A magnetic ring, 34 mm inside, 49 mm outside and 2 mm thick, has to turn with a robot's motor shaft at 3,000 rpm so that a fixed sensor can read its face. Heights count from a shim on the shaft, on which the part rests. The ring's face lies at 3.2 mm, and the sensor, which starts 19 mm from the axis, reads it across 0.4 mm. Over the shaft a fixed plate leaves room up to 7.6 mm, within a 35.8 mm circle. The shaft measures 27.38 mm, with two flats 26.6 mm apart. The part must come off again for service without harming the shaft's fit, and 1,500 a year are wanted.

The hub has to hold the ring true and flat, and still slide off. It is turned from 6061-T6 bar, which is light and doesn't disturb the magnetic track.

The magnetic ring lies on a 1.2 mm flange and is centred by a 33.96 mm register. It is bonded, since a press fit could strain it. Flange and ring together make the 3.2 mm from shim to track, so the shim alone sets the sensor's gap.

A press fit on the shaft would make removal hard, so the bore slides on and two M2 set screws hold it. They must be reached from the side, and lower down the ring would cover them. I put them in a collar that rises 3 mm above the track, 33.8 mm across. It passes the sensor with 2.1 mm to spare and stays 1.4 mm below the plate. One screw bears on a flat and stops the hub turning; the other stands at 90° to it, on the round. A plain steel screw there could raise a burr, and the bore has only 0.01 mm to spare all round, so it would jam or score the shaft as the hub comes off. That screw is therefore an M2 x 2 on a brass slug, 1.5 mm across and 1 mm long, which is softer than the steel shaft and raises no burr on it. Together they take up 3 mm of the collar's 3.2 mm wall, so both screws have the same hole and neither stands out. The flat lies 0.39 mm below the round, so a mark there does no harm.

The part in build123d (millimetres):

```python
"""Large motor encoder hub."""

import math
from collections import namedtuple
from types import SimpleNamespace
from build123d import *

FIT = 0.02  # off the radius of a spigot, and of a seat for retaining compound
LARGE = SimpleNamespace(
    name="Large", r=57, front=-60, neck=70, blend=10, ring=12, rim=54, slope=11,
    top=96, crown=6, cap_taper=3.4, cap_corner=5, cap_wall=2.4, bead=3.5, well=3.15, cap_posts=(90, 210, 330), clock=0,
    collar=55.5, pilot=51.5, throat=44, dowel_at=47.5, m=4, seam_screws=10, seam_screw=10,  # collar
    gear=55, seat=-29, gear_length=23.5, gear_circle=51, gear_screws=12, gear_screw=35,  # size 25 gear
    spline=42.5, spline_width=10, pitch=31.75, out_circle=38.5, out_screws=16, out_screw=25, glands=(46.5, 34.5),  # its output
    journal=15, wave=16, land=17.5, middle=16.5, brake_seat=14, shaft_bore=11.75, shoulder=13,  # motor shaft
    bearing=21, bearing_width=7, bulkhead=-19, seal=3.5, shim=20, hub=7, tube=10, tube_stock=22.225, tube_bore=8.5, tube_bearing=13.5,
    stator=42.5, shrink=0.05, stack=(-12, 6), winding=5.5, air_gap=31.5, rotor_bore=25.5,
    room=53.5, shield=(15, 22), shield_screws=(75, 180, 285), fine=3, shield_screw=12,
    brake=36, brake_length=12.5, brake_circle=32.5, brake_screw=14, flat=0.7, track=(17, 24.5), set_screw=3,
    post_circle=47, posts=(90, 210, 330), post_lengths=(22, 12, 20), plate=6, board=51,
    notch=42, notch_width=14, ways=dict(bus=343, motor=140, encoder=265, brake=45), neck_way=-4.75, lane=0,  # cable ways
    leg_pitch=7, leg=(10, -16.2, -24.4), peg=3, motor_pegs=(-10.05, 5.7),  # the bridge's transistors and shunts, and the pegs, from the Mega-Fit motor socket's pins
    onward="+48V", phase_pin=4, gauge=14, lead_pitch=2.5, amps=16, leads=dict(J1=77, J2=46, J3=72, J4=74, J5=69, J6=56, J7=57, J8=34),  # wires and their lengths
    plugs=dict(J1=(40, 11, 90), J2=(21, -20, 90), J3=(2, 25, 90), J4=(22, 23, 0), J5=(-11, -33, 0), J6=(3, -33, 0), J7=(43, -1, 90), J8=(20, -36, 0)),  # x, y and turn
    bus=dict(tube=[(2, 0, 12), (14, 0, 20), (30, -3, 21), (37, -13, 18)], J1=[(44, -11, 14), (41, 0, 23)], J2=[(30, -29, 10), (23, -26, 24)],
             J7=[(44, -7, 14)], J8=[(29, -31, 9), (22, -34, 14)], J3=[(-37, 27, 5)]),  # ways over the board
    pair=dict(by="Mini-Fit 2x3", at=(76, 0, -8), joint=(92, (58, -20, 8), (68, -30, -5)), link=(125, (108, 10, 28), (88, 30, 2))),  # the plug pair in the neck, and its two tails
)
SMALL = SimpleNamespace(
    name="Small", r=37, front=-48, neck=42, blend=7, ring=10, rim=28, slope=21,
    top=70, crown=5, cap_taper=1.8, cap_corner=4.5, cap_wall=2, bead=3, well=3.5, cap_posts=(150, 330), clock=30,
    collar=35.5, pilot=32, throat=25.5, dowel_at=28.7, m=3, seam_screws=8, seam_screw=8,  # collar
    gear=35, seat=-28, gear_length=16, gear_circle=32, gear_screws=8, gear_screw=25,  # size 14 gear
    spline=25, spline_width=6.5, pitch=17.8, out_circle=22, out_screws=8, out_screw=18, glands=(29, 19.5),  # its output
    journal=8.5, wave=9.5, land=11, middle=9.8, brake_seat=8, shaft_bore=6.75, shoulder=-3,  # motor shaft
    bearing=13, bearing_width=5, bulkhead=-21.5, seal=3, shim=11, hub=4, tube=6, tube_stock=12.7, tube_bore=4.75, tube_bearing=9,
    stator=25, shrink=0.04, stack=(-16.5, -8.5), winding=4, air_gap=17.5, rotor_bore=13,
    room=34, shield=(-1.5, 4), shield_screws=(45, 180, 255), fine=2.5, shield_screw=10,
    brake=23, brake_length=11, brake_circle=20, brake_screw=12, flat=0.4, track=(10.25, 17), set_screw=2,
    post_circle=28.5, posts=(60, 150, 240, 330), post_lengths=(20, 11, 15), plate=5.5, board=32,
    notch=26, notch_width=10, ways=dict(bus=346, motor=112, encoder=195, brake=285), neck_way=-8, lane=1.8,  # cable ways; bus and tool line share the tube
    leg_pitch=4.6, leg=(5.2, -10.5, -15.7), peg=1.7, motor_pegs=(-7.18, 2.5),  # the bridge's transistors and shunts, and the pegs, from the Nano-Fit motor socket's pins
    onward="+48V_FUSED", phase_pin=1, gauge=22, lead_pitch=1.5, amps=5, leads=dict(J1=67, J2=27, J3=74, J4=63, J5=53, J6=46, J7=71, J8=40),  # wires and their lengths
    plugs=dict(J1=(20.5, -8.25, 90), J2=(12.5, 5, 270), J3=(3.5, 15.5, 180), J4=(-1, -22.5, 0), J5=(-22, 1, 90), J6=(-18, -11, 90), J7=(12.3, 12, 0), J8=(-1, -15, 0)),  # x, y and turn
    bus=dict(tube=[(0, 0, 9), (-1, 6, 17), (6, 13, 19), (15, 9, 19), (22, -1, 18), (22, -7, 15)], J1=[(28.5, -3, 6), (28, 8, 6), (24.5, 15.5, 5)], J2=[(18, -19, 5), (14, -20, 3)],
             J7=[(27, -3, 11), (23, 9, 14), (15, 13, 14)], J8=[(17, -21, 6), (11, -20, 11), (2, -15, 14)], J3=[(-14, 26, 5), (-19, 20, 4)]),  # ways over the board
    pair=dict(by="Nano-Fit 2x3", at=(50, 0, -6), joint=(74, (37, -4, -2), (42, -19, -6)), link=(100, (84, 6, 22), (62, 20, -2))),  # the plug pair in the neck, and its two tails
)
BOARD = 1.6
THIN_BEARING = 4  # width of the cable tube's bearing
WAVE_WASHER = 1  # fitted height, under the front bearing's sliding outer ring
SHIM = 1.5
MAGNET = 2
TRACK_HUB = 3.2
READ_GAP = 0.4
HEAD_HEIGHT = 3
HUB_COLLAR, SET_SCREWS, SET_SCREW_AT = 3, (180, 90), 1.2  # of the encoder hubs
for s in (LARGE, SMALL):
    s.seam = s.front - s.ring  # the output flange's face
    s.out = s.seat - s.gear_length - 0.5 - s.spline_width  # the circular spline's face
    s.nose = s.out - s.bearing_width  # the outer face of the front bearing
    s.tube_stop = s.nose - WAVE_WASHER
    s.hub_end = s.seam - s.hub
    s.screw_height = s.ring / 2 - 0.2  # seam screws above the collar's root
    s.plate_z = s.shield[1] + s.post_lengths[0]
    s.board_z = s.plate_z + s.plate + s.post_lengths[1]
    s.tube_end = s.board_z + BOARD + 1
    s.boss_z = s.board_z + BOARD + s.post_lengths[2]
    s.motor_track = s.plate_z - HEAD_HEIGHT - READ_GAP
    s.out_track = s.plate_z + s.plate + HEAD_HEIGHT + READ_GAP
    s.shim_z = s.motor_track - TRACK_HUB - SHIM  # the end of the brake hub
    s.tail, s.tube_tail = s.brake_seat - 0.3, s.tube - 0.2  # shaft and cable tube under the encoder hubs
    s.rear = s.shoulder + s.bearing_width  # the back of the rear bearing
    s.tube_z = s.plate_z + s.plate + 0.5 - THIN_BEARING  # the floor of the tube bearing's seat
    s.cap_screws = [angle + s.clock for angle in s.cap_posts]
    s.lead = (s.stator + s.air_gap) / 2  # where the phases leave the winding
THREAD = {2: 0.4, 2.5: 0.45, 3: 0.5, 4: 0.7, 5: 0.8, 6: 1, 8: 1.25, 12: 0.75}  # pitch; M12 is a fine panel thread
POINT = 0.3  # a drill's point, in diameters
Holes = namedtuple("Holes", "kind d depth places through head sink", defaults=(False, None, None))


def polar(angle, radius, z=0):
    return Rot(0, 0, angle) * Pos(radius, 0, z)


def radial(radius, angles, z):
    return [polar(a, radius, z) * Rot(0, 90, 0) for a in angles]


def corners(points):
    """An outline whose corners (a, b, c) are chamfered by c."""
    out = []
    for k, p in enumerate(points):
        for q in (points[k - 1], points[(k + 1) % len(points)]) if len(p) == 3 else [None]:
            t = p[2] / math.dist(p[:2], q[:2]) if q else 0
            out.append((p[0] + t * (q[0] - p[0]), p[1] + t * (q[1] - p[1])) if q else p)
    return out


def turned(points, mode=Mode.ADD, at=Location()):
    """Revolves a half section (radius, z) about the Z axis of at."""
    with BuildSketch(Plane.XZ) as half:
        Polygon(*corners(points), align=None)
    revolve(half.sketch.moved(at), at.z_axis, mode=mode)


def pilot_hole(holes):
    """Diameter and full depth of the drill that goes first."""
    if holes.kind == "tap":
        d = holes.d - THREAD[holes.d]
        return round(d, 2 if d < 3 else 1), holes.depth + (0 if holes.through else 2 * THREAD[holes.d])
    return (holes.d - 0.2, holes.depth + 0.55 * (not holes.through)) if holes.kind == "ream" else (holes.d, holes.depth)


def drill(*patterns):
    for holes in patterns:
        r, (core, deep) = holes.d / 2, pilot_hole(holes)
        mouth = [(r, 0.2)]
        if holes.head:
            mouth = [(holes.head[0] / 2, 0.2), (holes.head[0] / 2, -holes.head[1]), (r, -holes.head[1])]
        if holes.sink:
            mouth = [(holes.sink / 2 + 0.2, 0.2), (r, r - holes.sink / 2)]
        floor = [(core / 2, -holes.depth), (core / 2, -deep)] if deep > holes.depth else []
        with BuildPart() as cutter:
            turned([(0, 0.2), *mouth, (r, -holes.depth), *floor, (0, -deep - (0 if holes.through else POINT * core))])
        with Locations(*holes.places):
            add(cutter.part, mode=Mode.SUBTRACT)


def hub_collar(s, bore):
    return bore + s.set_screw + 0.2


def ring_seat(s):
    """The magnet ring's track lies on z = 0 and looks up."""
    inner, outer = s.track
    return [(outer - 1, -TRACK_HUB), (outer - 1, -MAGNET), (inner - FIT, -MAGNET), (inner - FIT, -0.3)]


def motor_hub(s):
    """Section and set screws. Its back rests on the shim that sets the gap to the read head.
    The screw at 90 degrees bears on the shaft's round, through a brass slug."""
    bore, collar = s.tail, hub_collar(s, s.tail)
    return ([(bore, -TRACK_HUB, 0.1), *ring_seat(s), (collar, 0), (collar, HUB_COLLAR, 0.3), (bore, HUB_COLLAR, 0.2)],
            Holes("tap", 2, collar - bore + 0.2, radial(collar, SET_SCREWS, SET_SCREW_AT), True))


def make_encoder_hub(section, set_screws):
    with BuildPart() as hub:
        turned(section)
        drill(set_screws)
    return hub.part


LARGE.units = dict(
    gear=("strain wave reducer, high-torque hat unit 25 with crossed roller bearing, 100 to 1, 87 N m, peak 204 N m, input bore 32 H6 with two flats", (150, 520, 350, 190, 110)),
    motor=("frameless torque motor 85 x 18, bore 51, 48 V, 1.9 N m, 3100 rpm", (228, 195, 156)),
    brake=("thin spring-applied brake 2 N m, 48 V 7 W, splined hub, bore 28 with two flats", (190, 42, 18, 30)),
    bearing=("sealed thin section bearing 6806-2RS, 30 x 42 x 7", 24), tube=("thin section bearing 6704, 20 x 27 x 4", 6), track=14, shim=7.5, rated=87, peak=200, speed=180)
SMALL.units = dict(
    gear=("strain wave reducer, high-torque hat unit 14 with crossed roller bearing, 100 to 1, 10 N m, peak 36 N m, input bore 19 H6 with two flats", (38, 160, 70, 42, 22)),
    motor=("frameless torque motor 50 x 8, bore 26, 48 V, 0.25 N m, 5000 rpm", (40, 43, 32)),
    brake=("thin spring-applied brake 0.3 N m, 48 V 4 W, splined hub, bore 16 with two flats", (60, 16, 6, 13)),
    bearing=("sealed thin section bearing 6803-2RS, 17 x 26 x 5", 8), tube=("thin section bearing 6701, 12 x 18 x 4", 3), track=8, shim=2.1, rated=10, peak=36, speed=225)

result = make_encoder_hub(*motor_hub(LARGE))
```
